- Four a year, one on each roller axle of a beach robot.
- Job: set the axle's position against its outer bearing, and give the plastic roller a face to stand on.
- Bearing: 608, its face flush with the frame's wall. The inner ring is 12.5 mm across with an 8 mm bore; the seal outside it must not be touched.
- Axle: stainless steel, 7.98 mm journal. Its shoulder, an 11 mm hexagon, stands 9 mm outside the wall.
- Roller: its end face also stands 9 mm out. Its hexagon bore opens to 14.2 mm across corners.
- An M8 nut at the axle's inner end clamps the stack at 6 N m.
- Wet sand and salt air.

The collar does two jobs with different diameters. Towards the bearing it must stay within the 12.5 mm inner ring, so its neck is 12 mm across. Towards the roller it must reach past a bore that opens to 14.2 mm, so it ends in a 20 mm flange. The flange is 3 mm thick and starts 6 mm from the wall, well clear of the seal.

The nut clamps with about 6 / (0.2 x 0.008) = 3,750 N. On the hexagon shoulder, less the collar's chamfered bore, this acts on 38 mm², or about 98 MPa. Aluminium 6061-T6 takes that; a printed collar would creep and loosen the stack. But bare aluminium, wet with salt and clamped against the stainless axle, corrodes at its end faces and loosens the stack too. The collar is therefore made of 316 stainless steel, which yields at about 205 MPa, twice the pressure here. The aluminium spacer between the axle's two bearings is clamped in the same stack, so its designer is asked to make it of 316 too, to the same sizes.

The collar is turned from bar, with an 8.2 mm bore to slide over the journal, and the flange is faced last to give 9 mm overall.

The model, in build123d:

```python
"""Roller collar. Clamped between the outer bearing's inner ring and the axle's shoulder; the roller stands on its flange."""

from build123d import *

LEAD_IN = 0.5
SPACER_D = 12
SPACER_BORE = 8.2
COLLAR_LEN, COLLAR_D, COLLAR_FLANGE = 9, 20, 3


def turned(*profile):
    """Revolves a profile of (radius, z) about z, into the open part."""
    with BuildSketch(Plane.XZ) as section:
        Polygon(*profile, align=None)
    revolve(section.sketch, Axis.Z)


# Turned from 316 stainless steel: bare aluminium would corrode against the axle
neck, bore = COLLAR_LEN - COLLAR_FLANGE, SPACER_BORE / 2
with BuildPart() as collar:
    turned((bore, 0), (SPACER_D / 2 - LEAD_IN, 0), (SPACER_D / 2, LEAD_IN), (SPACER_D / 2, neck), (COLLAR_D / 2 - LEAD_IN, neck), (COLLAR_D / 2, neck + LEAD_IN),
           (COLLAR_D / 2, COLLAR_LEN - LEAD_IN), (COLLAR_D / 2 - LEAD_IN, COLLAR_LEN), (bore + LEAD_IN, COLLAR_LEN), (bore, COLLAR_LEN - LEAD_IN))

result = collar.part
```
